On a ball screw's 12 mm journal, a pair of bearings is clamped by its inner rings, 17 mm outside, between the screw's shoulder and a lock nut. One of these pieces fills the 6 mm between shoulder and ring; a second does the same between the other ring and the lock nut's 16.5 mm nose. The shoulder is only 16 mm across and is broken by the ball groove. Both pieces turn with the screw inside fixed 18 mm bores, which should be left nearly closed against dust. Thrust reaches 1.5 kN on top of the clamping. That is 3,000 a year.

The broken shoulder would press unevenly on a bearing ring, so the collar takes that load and offers the ring a whole, flat face. Any wedge in it would tilt the ring; the collar is therefore turned from C45 bar and then ground parallel on both faces to 6 mm.

The outside is 16.5 mm. It stays within the 17 mm inner ring, so it can't touch the seals, and leaves 0.75 mm to the fixed bores as a gap seal. The bore is 12.03 mm, a close slide on the journal, with 0.4 mm chamfers to clear the corner at the shoulder.

That leaves about 84 mm² of face against the ring, where 1.5 kN presses with only 18 MPa. Blackening protects it without building up the ground faces.

CAD program (CadQuery, mm):

```python
"""Collar."""

import cadquery as cq

EDGE = 0.4  # broken edges and the mouths of holes
COLLAR_D, COLLAR_BORE, COLLAR_L = 16.5, 12.03, 6

result = (
    cq.Workplane("XY")
    .circle(COLLAR_D / 2)
    .circle(COLLAR_BORE / 2)
    .extrude(COLLAR_L)
    .edges(cq.selectors.RadiusNthSelector(0))
    .chamfer(EDGE)
)
```
